Inside a 175 g folding quadcopter, the deck divides battery bay from electronics. In mm: x from the centreline, y rearward from the rotors' middle, z from the ground. Its underside is level with the lower shell's rim, z 37. Rear arms turn at x ±31, y -12: barrel bore 11.6 from z 38.4, toothed ring inside sprung down with 13 N, 42.3° from open to folded, tail pointing forward and inboard when open, and stopped 14 to 17 from the axis. Front arms' 5.35 top holes are at x ±29, y -22, z 34.8 to 36.5. Camera journals (5) lie at y -69.5, z 41, outside x ±24.5; the right one's lug needs stops. Boards sit at z 42, with a push switch at y 42.5; the battery's top is z 32.6. Screws (1.7) meet belly seats at z 19.7, upper-shell bosses, and rear-cover bosses at z 47. Loads: 10 N on a foot 140 from a rear hinge; 0.15 N m on the camera stop. Yearly need: 100,000.

Nearly everything in the aircraft is located from this piece, so I make it one ABS moulding, parted on its underside. The plate is 1.1 mm thick, and lips 2.6 mm high stiffen its edges.

The landing gives 10 × 140 = 1.4 N m at a rear hinge, probably more than the ABS bears there, so it is the first thing to test. Each rear hinge has a spigot for the barrel and a central post that a screw clamps to the shell above. Between them runs a track with notches 0.9 mm deep. The notches lie 6° beyond open and folded, so the sprung teeth hold the arm against its stops. A rib ahead of each hinge, on its inboard side, meets the open arm's tail.

Hollow towers carry the cover's screws up to z 47, so short 6 mm screws do. The two bores at y 38 reach out to x 21.0, but the lip below them begins at x 20.8: if they ended above it, it would catch the core by 0.2 mm. So the bores run on down through the lip, whose lower edge is at z 34.4, and leave it 1.0 mm thick there. Long cored bosses reach down to the belly.

A rib under the board at y 42.5 takes the finger's push on the switch. The camera's stops run on as ribs to the right-hand lip, which spreads their load. Windows pass plugs and air.

The model, in build123d:

```python
"""Deck."""

import functools
import math
from typing import NamedTuple
from build123d import *

WALL = 1.0
THIN = 1.0  # wall of small mouldings and ribs
DRAFT = 1.0
FINE_DRAFT = 0.6  # ribs, bosses and bores
CORNER_R, ROOT_R = 0.5, 0.3  # inside corners between walls, and at the roots of ribs and bosses
GATE_SINK = 0.6  # room for the stub of a gate
PLAY = 0.15  # between mouldings that only locate each other


class Screw(NamedTuple):
    d: float
    head: float
    head_h: float
    pilot: float
    clear: float
    recess: float
    boss: float


SMALL = Screw(1.4, 2.7, 1.16, 1.1, 1.6, 3.1, 3.2)
BODY = Screw(1.7, 3.2, 1.41, 1.3, 1.9, 3.6, 3.6)
HINGE = Screw(2.2, 4.2, 1.83, 1.7, 2.4, 4.7, 4.6)
BELLY_Z, SEAM_Z = 17, 37
DECK_T, LIP_H = 1.1, 2.6
DECK_TOP = SEAM_Z + DECK_T
FLANK = [(23.3, -60), (23.9, 15), (21.3, 96)]  # three points of the side's arc, on the seam
TAIL_Y, TAIL_BULGE = FLANK[2][1], 5.5
SHOULDER_OUT = 39.3
PRONG_Y = -81.5
SHOULDER_PLAN = [(SHOULDER_OUT, PRONG_Y), (SHOULDER_OUT, -15), (37, -6.3), (20, -1)]
PRONG_IN = 24.5
NOSE_RECESS = [(34.2, -86), (PRONG_IN, -73.5), (PRONG_IN, -54), (22, -50.7), (14, -49.3), (5, -48.7)]
PRONG_SCREWS = [(32, -76.3), (32, -62.7)]  # either side of the camera's bearing
PRONG_SEAT = DECK_TOP + 1
PRONG_SEAT_R = 2
COVER_SCREWS, TOWER_TOP = [(19.1, 38), (16.6, 84)], 47  # in hollow towers of the deck, reached through holes in the belly
SHOULDER_SCREW, FLANK_SCREW = (32, -39.5), (19.1, -1)  # ahead of and behind the rear hinge: they make one box of shell and deck
FLAT_SCREWS, TOWER_SCREWS = [*PRONG_SCREWS, SHOULDER_SCREW], [FLANK_SCREW, *COVER_SCREWS]
BELLY_SCREWS = [(18.7, 5.5), (18.7, 62)]
BELLY_STEP = 0.2
TUB = (17.5, 37.2, -37, -12)
RAIL_W = 1.3
DOOR_LEAD = 0.8
LEAD_WINDOWS = [(-11.5, 11.5, -14, 3.5), (-6, 6, 0, 10)]  # in the deck: they pass the plugs
AIR_WINDOWS = [(-14, 14, -44, -33), (-9, 9, 14, 26), (-15, 15, 29, 39.5), (-15, 15, 45.5, 60), (-15, 15, 69, 79), (-9, 9, 83, 92)]  # in the deck
DECK_END = TAIL_Y + TAIL_BULGE - WALL - PLAY - GATE_SINK  # a flat for the deck's gate, clear of the rear cover
GUIDES, GUIDE_X = [(8, 24), (83, TAIL_Y - 1)], 10  # over the battery
BUTTON_Y = 42.5
BEAM_H = 14


class Arm(NamedTuple):
    """A left arm. Its own x runs from the hinge along the beam, its z from the beam's underside."""
    pivot: tuple
    base: float  # height of its underside
    heading: float
    offset: float  # of the beam, sideways from the hinge
    rotor: tuple
    lobe: float  # heading of the motor lobe
    fold: float
    barrel: tuple  # lower and upper end of the hinge barrel
    hood: tuple  # own headings at which the wires meet the barrel and leave it
    hub: float  # height of the hub plate above the underside

    @property
    def pod(self):
        """The pod's place on the arm."""
        shaft = (Vector(self.rotor) - Vector(self.pivot)).rotate(Axis.Z, -self.heading)
        return Location(shaft, self.lobe - self.heading)

    @property
    def ceiling(self):
        return self.barrel[1] - BARREL_LID

    @property
    def track(self):
        """Top of the fixed track that the detent's teeth run on."""
        return self.barrel[1] - TRACK_DOWN

    @property
    def ring(self):
        """Underside of the detent ring."""
        return self.track + RING_LIFT


FRONT = Arm(pivot=(29, -22), base=22.5, heading=-34, offset=0, rotor=(110, -80), lobe=-66, fold=116.8, barrel=(0, BEAM_H), hood=(65, 115), hub=29)
REAR = Arm(pivot=(31, -12), base=37.5, heading=52, offset=-4, rotor=(111, 80), lobe=49, fold=42.3, barrel=(0.9, 9.9), hood=(45, 62), hub=25)
BARREL_BORE = 11.6
BARREL_LID = 1.7
PIVOT_D = 5.2
PIVOT_PLAY = 0.15
SPIGOT_BORE, SPIGOT_DOWN, TRACK_DOWN = 9.3, 6.7, 8.4  # depths under the barrel's top
TAIL_L, TAIL_ROOT, TAIL_TIP, TAIL_SKEW, TAIL_STOP = 17, 4.6, 2.8, 5, (14, 3, 4.8)  # the rear arm opens until its tail meets a rib: length, width, height
TAIL_UNDER = 2.7  # the tail passes over the head of the front hinge's screw
SHIM = (5.5, 10, 0.5)
DETENT_D = 9
TOOTH_H, TOOTH_FLANK, TOOTH_TIP, TOOTH_R = 0.9, 35, 0.4, (3.2, 4.4)
NOTCH_PAST = 6
RING_LIFT = round(math.radians(NOTCH_PAST) * TOOTH_R[1] * math.tan(math.radians(TOOTH_FLANK)), 2)
WIRE_WAY_H = 4.4
BUSH = (2, 4, 3, 5, 0.5)  # bore, outside, length, flange, flange thickness
TUBE_TOP = 12.2
SHAFT_D, SHAFT_HEAD, SHAFT_TOP, END_FLOAT = 1.96, (3.4, 0.9), 18.2, 0.1
SHAFT_TIP_D, SHAFT_STEP, KNURL_L = 1.7, 0.36, 4.4  # over its knurl the tip is 1.78, and passes the bushes freely
KNURL_H = 0.04
TILT_AT = (0, -69.5, 41)
JOURNAL_D = 5
JOURNAL_END = 30
TILT_LUG, TILT_STOP_W = (26.4, 4, 2.4), 2  # inner end, reach, thickness; width of its stops
BOARD = (16, -6, 68)  # half width, from, to
BOARD_Z = 42
BOARD_SCREWS = [(s * x, y) for x, y in ((13.4, -2.6), (13, 65)) for s in (1, -1)]
VIDEO_Y = -29
VIDEO_SCREW_X = 11.5
PACK_W = 32.8
PACK_TOP = 32.6
PACK_KEY = (13.2, 5, 15, 1.6)  # off-centre rib that passes the door only right way up: x, from, to, height


def lean(height, draft):
    return abs(height) * math.tan(math.radians(draft))


def rect(x0, x1, y0, y1):
    return [(x0, y0), (x1, y0), (x1, y1), (x0, y1)]


def flipped(points):
    return [(-x, y) for x, y in reversed(points)]


def whole(half):
    """A symmetric outline from its left half."""
    return half + flipped(half)


def pair(at):
    return [at, (-at[0], at[1])]


def sides(*solids):
    """Features of the left side, with their mirror images."""
    return [*solids, *(s.mirror(Plane.YZ) for s in solids)]


def outline(points, z, inset=0.0):
    """A closed polygon at height z, with every side moved inward by inset."""
    corners = [Vector(x, y, z) for x, y in points]
    turn = math.copysign(1, sum(a.cross(b).Z for a, b in zip(corners, corners[1:] + corners[:1])))
    normals = [Vector(0, 0, turn).cross(b - a).normalized() for a, b in zip(corners, corners[1:] + corners[:1])]
    return Wire.make_polygon([p + (m + n) * (inset / (1 + m.dot(n))) for p, m, n in zip(corners, normals[-1:] + normals, normals)])


def block(points, root, tip, draft=FINE_DRAFT, inset=0.0):
    """A prism that has its size at height root, and narrows toward height tip."""
    return Solid.make_loft([outline(points, root, inset), outline(points, tip, inset + lean(tip - root, draft))], ruled=True)


def turned(profile, at=(0, 0)):
    """A solid of revolution about the upright through at, from (radius, height) points."""
    return Solid.revolve(Face(Wire.make_polygon([(r, 0, z) for r, z in profile])), 360, Axis.Z).translate((*at, 0))


def peg(at, d, root, tip, draft=FINE_DRAFT):
    """A round boss or core pin that has its size at height root, and narrows toward height tip."""
    return turned([(0, root), (d / 2, root), (d / 2 - lean(tip - root, draft), tip), (0, tip)], at)


def pilot(at, screw, mouth, depth, lead=0.25):
    """The cored hole of a thread-forming screw, which has its size half way down. A negative depth goes downward."""
    r, taper, way = screw.pilot / 2, lean(depth / 2, FINE_DRAFT), math.copysign(1, depth)
    return turned([(0, mouth), (r + taper + lead, mouth), (r + taper, mouth + way * lead), (r - taper, mouth + depth), (0, mouth + depth)], at)


def across(points, x0, x1):
    """A (y, z) profile drawn out along x."""
    return Solid.extrude(Face(Wire.make_polygon([(x0, y, z) for y, z in points])), (x1 - x0, 0, 0))


def inside_corners(part, where=lambda middle: True):
    """The edges along which two faces meet in a notch, chosen by their middles."""
    met, corners = {}, ShapeList()
    for face in part.faces():
        for edge in face.edges():
            if edge in met and where(edge @ 0.5):
                one, other = face.normal_at(edge @ 0.5), met[edge].normal_at(edge @ 0.5)
                if one.get_angle(other) > 40 and one.cross(other).dot(edge % 0.5) < 0:
                    corners.append(edge)
            met[edge] = face
    return corners


def around(point, places, reach):
    """Whether the point or its mirror image lies, in plan, within reach of one of the places."""
    return any(math.dist((abs(point.X), point.Y), at) < reach for at in places)


def knurl(d, ridges, z):
    """The section of a straight knurl's ridges, at height z on a shaft of diameter d."""
    with BuildSketch(Plane.XY.offset(z)) as section:
        with PolarLocations(d / 2, ridges):
            RegularPolygon(KNURL_H, 4)
    return section.sketch


def flank_plan(z, inset, bulge):
    """The body's plan: arcs for the sides, and an arc or a straight for the tail."""
    left = [Vector(x - inset, y - inset * (y == TAIL_Y), z) for x, y in FLANK]
    right = [Vector(-p.X, p.Y, z) for p in reversed(left)]
    tail = Edge.make_three_point_arc(left[2], (0, TAIL_Y + bulge - inset, z), right[0]) if bulge else Edge.make_line(left[2], right[0])
    return Wire([Edge.make_three_point_arc(*left), tail, Edge.make_three_point_arc(*right), Edge.make_line(right[2], left[0])])


def flank_walls(inset, low, high):
    return Solid.make_loft([flank_plan(z, inset + math.copysign(lean(z - SEAM_Z, DRAFT), z - SEAM_Z), TAIL_BULGE) for z in (low, high)], ruled=True)


def nose_recess(inset):
    """The bay between the prongs."""
    return block(whole(NOSE_RECESS), SEAM_Z - 2, 66, -DRAFT, lean(2, DRAFT) - inset)


def shoulder_walls(inset, low, high):
    return block(whole(SHOULDER_PLAN), low, high, DRAFT, inset - lean(SEAM_Z - low, DRAFT))


def screw_tower(at, screw, root, seat):
    """A hollow tower that carries a screw up to a short boss. Its bore is a counterbore."""
    return peg(at, screw.recess + 2 * THIN, seat + THIN, root, -FINE_DRAFT)


def post_top(arm):
    return arm.base + arm.ceiling + 0.1


def pivot_boss(arm):
    """The upper bearing of a hinge. The hinge screw draws it down on the post"""
    r, end, root = PIVOT_D / 2, post_top(arm), arm.base + arm.barrel[1] + SHIM[2]
    return turned([(0, end), (r - 0.3, end), (r, end + 0.3), (r, root), (0, root)], arm.pivot)


def hinge_seat(arm, root):
    """The lower bearing of a hinge: spigot, notched track for the open and the folded place, and the post for ring and screw"""
    rim, floor, inside = arm.barrel[1] - SPIGOT_DOWN, arm.track - TOOTH_H, SPIGOT_BORE / 2
    r = lambda z: (BARREL_BORE - PIVOT_PLAY) / 2 + lean(arm.ceiling - z, FINE_DRAFT)
    spigot = turned([(0, root - arm.base), (r(root - arm.base), root - arm.base), (r(rim), rim - 0.25), (r(rim) - 0.25, rim), (inside + 0.15, rim), (inside, rim - 0.15), (inside, arm.track), (0, arm.track)])
    notch = tooth(floor) & turned(rect(TOOTH_R[0] - 0.2, inside - 0.05, floor - 1, rim))
    spigot = spigot.cut(*(notch.rotate(Axis.Z, arm.heading + turn) for turn in (-NOTCH_PAST, arm.fold + NOTCH_PAST)))
    tip = post_top(arm) - arm.base
    post = turned([(0, floor - 0.5), (HINGE.boss / 2 + lean(tip - floor, FINE_DRAFT), floor - 0.5), (HINGE.boss / 2, tip - 0.25), (HINGE.boss / 2 - 0.25, tip), (0, tip)])
    return Pos(*arm.pivot, arm.base) * (spigot + post - pilot((0, 0), HINGE, tip, arm.track - tip))


BELLY_BOSS_TIP = BELLY_Z + 2.7


def counterbore(at, screw, mouth, seat, end):
    return turned([(0, mouth), (screw.recess / 2 + lean(seat - mouth, FINE_DRAFT), mouth), (screw.recess / 2, seat), (screw.clear / 2, seat), (screw.clear / 2, end), (0, end)], at)


def screw_post(at, screw, root, tip, depth):
    """A boss whose size holds at its tip, with a pilot hole."""
    return peg(at, screw.boss, tip, root, -FINE_DRAFT) - pilot(at, screw, tip, math.copysign(depth, root - tip))


def tail_side(x):
    """Half width of the rear arm's tail, x from the hinge."""
    return TAIL_ROOT + (TAIL_TIP - TAIL_ROOT) * x / TAIL_L


def tail_stop():
    """A rib in line with the push of the open arm's tail."""
    long, wide, high = TAIL_STOP
    near, far = TAIL_L - wide, TAIL_L
    plan = [(-near, tail_side(near)), (-far, tail_side(far)), (-far, tail_side(far) + 1.2), (0.8 - far, tail_side(far) + 2), (0.8 - far, long), (-0.8 - near, long),
            (-0.8 - near, tail_side(near) + 2), (-near, tail_side(near) + 1.2)]
    return Location(REAR.pivot, REAR.heading + TAIL_SKEW) * block(plan, SEAM_Z, SEAM_Z + high, inset=-lean(REAR.base + TAIL_UNDER - SEAM_Z, FINE_DRAFT))


def saddle():
    """Lower half of a camera bearing: it fills the notch in the prong."""
    y, z, r = TILT_AT[1], TILT_AT[2], JOURNAL_D / 2
    seat = Solid.make_cylinder(r + 0.1, 5, Plane((PRONG_IN - 1, y, z), z_dir=(1, 0, 0)))
    return block(rect(PRONG_IN + 0.05, PRONG_IN + WALL + 0.4, y - r, y + r), SEAM_Z, z - 1.6) - seat


def deck_plate():
    inset = WALL + PLAY
    return flank_walls(inset, SEAM_Z, DECK_TOP) + shoulder_walls(inset, SEAM_Z, DECK_TOP) - nose_recess(inset)


def deck_lips():
    """They stiffen the deck's edges: below, where they back the lower shell's rim against the hand's grip, and above, along the prongs."""
    outer = BELLY_STEP + WALL + PLAY
    wall = lambda root, tip: Solid.make_loft([flank_plan(SEAM_Z, root, 0), flank_plan(SEAM_Z - LIP_H, tip, 0)], ruled=True)
    ring = wall(outer, outer + 0.1) - wall(outer + 1.32, outer + 1.3)
    edge, top = SHOULDER_OUT - WALL - PLAY, DECK_TOP + LIP_H
    prong = block(rect(edge - 1.2, edge + 1, PRONG_Y + 2, TUB[2] + 4), SEAM_Z, top, DRAFT) & shoulder_walls(WALL + PLAY, SEAM_Z, top)
    with BuildPart() as lipped:
        add([deck_plate(), *sides(prong, ring & block(rect(0, SHOULDER_OUT, TUB[3] - 1, TAIL_Y - 4), SEAM_Z, SEAM_Z - LIP_H, 0))])
        inboard = flank_walls(outer + 1, SEAM_Z - 1, DECK_TOP).is_inside
        fillet(inside_corners(lipped.part, lambda p: p.Z > DECK_TOP - 0.1 or p.Y > 0 and inboard(p)), CORNER_R)
    return lipped.part


def deck_cores():
    """Open to the top: the hollows of the long bosses, and the holes for the front hinge screws."""
    return sides(*(peg(at, 1.9, DECK_TOP, BELLY_BOSS_TIP + 7) for at in BELLY_SCREWS), peg(FRONT.pivot, HINGE.clear, DECK_TOP, post_top(FRONT), 0))


def tower_bores():
    """Open to the underside: they run on down past the lip, so that it doesn't catch their cores."""
    return sides(*(counterbore(at, BODY, SEAM_Z - LIP_H - 1, TOWER_TOP - THIN, TOWER_TOP) for at in TOWER_SCREWS))


@functools.cache
def make_deck():
    """The floor of shoulders and prongs, and the roof of the battery bay"""
    board_posts = BOARD_SCREWS + pair((VIDEO_SCREW_X, VIDEO_Y))
    with BuildPart() as deck:
        add([deck_plate(), *sides(tail_stop())])
        # battery bay: guides, and the lintel with its lead-in and the groove for the pack's key
        roof, edge, key = PACK_TOP + 0.2, TAIL_Y - 0.3, PACK_KEY[0]
        ramp = across([(GUIDES[0][1] - 8, PACK_TOP), (GUIDES[0][1], PACK_TOP), (GUIDES[0][1], SEAM_Z - 0.5)], 0, 2 * GUIDE_X)
        add(sides(*(block(rect(GUIDE_X - RAIL_W / 2, GUIDE_X + RAIL_W / 2, *span), SEAM_Z, roof) - ramp for span in GUIDES)))
        add(block(rect(-PACK_W / 2 - 0.2, PACK_W / 2 + 0.2, edge - 1.4, edge), SEAM_Z, roof))
        add([across([(edge - DOOR_LEAD, roof), (edge, roof), (edge, roof + DOOR_LEAD)], -PACK_W, PACK_W),
             block(rect(key - 1.4, key + 1.4, edge - 2, edge + 1), roof, roof + PACK_KEY[3] + 0.3, 8)], mode=Mode.SUBTRACT)
        # long bosses for the belly, and towers for upper shell and rear cover
        add(sides(*(screw_post(at, BODY, SEAM_Z, BELLY_BOSS_TIP, 6) for at in BELLY_SCREWS), *(screw_tower(at, BODY, SEAM_Z, TOWER_TOP - THIN) for at in TOWER_SCREWS)))
        # posts of the two boards, and the rib that takes the finger's push on the switch
        add(block(rect(-BOARD[0], BOARD[0], BUTTON_Y - 0.7, BUTTON_Y + 0.7), SEAM_Z, BOARD_Z))
        add([screw_post(at, SMALL, SEAM_Z, BOARD_Z, 3.9) for at in board_posts])
        fillet(inside_corners(deck.part, lambda p: abs(p.Z - SEAM_Z - DECK_T / 2) > 0.1 and not around(p, board_posts + BELLY_SCREWS, SMALL.pilot)), ROOT_R)
        add(deck_lips())
        # the camera's saddles; the stops of its lug, which run on as ribs to the lip, and the screws' seats beside them
        add(sides(saddle()))
        (inner, _, thick), lip = TILT_LUG, 2 * WALL - SHOULDER_OUT
        for side, (x, y) in zip((-1, 1), PRONG_SCREWS):
            near = TILT_AT[1] + side * (JOURNAL_D / 2 + 0.2)
            for start, top in (inner, TILT_AT[2] - thick / 2), (JOURNAL_END + 0.4, DECK_TOP + LIP_H):
                add(block(rect(lip, -start, near, near + side * TILT_STOP_W), SEAM_Z, top))
            add(block(rect(lip, PRONG_SEAT_R - x, near, y + side * PRONG_SEAT_R), SEAM_Z, PRONG_SEAT) - peg((-x, y), BODY.clear, SEAM_Z, PRONG_SEAT, 0))
        (x, first), (_, second) = PRONG_SCREWS
        add(block(rect(-x - 0.6, -JOURNAL_END - 0.4, first + 2.1, second - 2.1), SEAM_Z, TILT_AT[2]))  # rib from screw to screw
        # the rear hinge's seat above; the front hinge's boss, and the screen beside its barrel, below
        add(sides(hinge_seat(REAR, SEAM_Z), pivot_boss(FRONT)))
        add(sides(block(rect(21.5, 23, -16, TUB[3] + 0.4), SEAM_Z, FRONT.base + WIRE_WAY_H + WALL + 0.5)))
        add(deck_cores() + tower_bores(), mode=Mode.SUBTRACT)
        with BuildSketch(Plane.XY.offset(SEAM_Z)):
            for x0, x1, y0, y1 in LEAD_WINDOWS + AIR_WINDOWS:
                with Locations(((x0 + x1) / 2, (y0 + y1) / 2)):
                    RectangleRounded(x1 - x0, y1 - y0, 1.5)
            with Locations((0, DECK_END)):
                Rectangle(PACK_W, 2 * GATE_SINK, align=(Align.CENTER, Align.MIN))
            with Locations(*(at for left in FLAT_SCREWS for at in pair(left))):
                Circle(BODY.clear / 2)
        extrude(amount=DECK_T, mode=Mode.SUBTRACT)
    return deck.part


def tooth(tip_z):
    """The ridge of the detent along x, pointing down."""
    half, high = TOOTH_TIP / 2, TOOTH_H + 0.1
    foot = half + high / math.tan(math.radians(TOOTH_FLANK))
    return across([(-half, tip_z), (half, tip_z), (foot, tip_z + high), (-foot, tip_z + high)], -DETENT_D, DETENT_D)


SHAFT_Z = -BUSH[4] - END_FLOAT
SHAFT_L, JOURNAL_L = SHAFT_TOP - SHAFT_Z, TUBE_TOP + BUSH[4] - SHAFT_Z
KNURL_FROM = SHAFT_L - 0.5 - KNURL_L


def shaft_profile(journal):
    """Head, journal, the step down and the tip, as (radius, height) points."""
    head, high, tip = SHAFT_HEAD[0] / 2, SHAFT_HEAD[1], SHAFT_TIP_D / 2
    return [(0, -high), (head - 0.25, -high), (head, 0.25 - high), (head, 0), (journal / 2, 0), (journal / 2, JOURNAL_L), (tip, JOURNAL_L + SHAFT_STEP),
            (tip, SHAFT_L - 0.3), (tip - 0.2, SHAFT_L), (0, SHAFT_L)]


def make_rotor_shaft():
    """Another part of the aircraft: nothing in the deck uses it."""
    with BuildPart() as shaft:
        with BuildSketch(Plane.XZ):
            Polygon(*shaft_profile(SHAFT_D), align=None)
        revolve(axis=Axis.Z)
        extrude(knurl(SHAFT_TIP_D, 12, KNURL_FROM), amount=KNURL_L)
    return shaft.part


shaft = make_rotor_shaft()

result = make_deck()
```
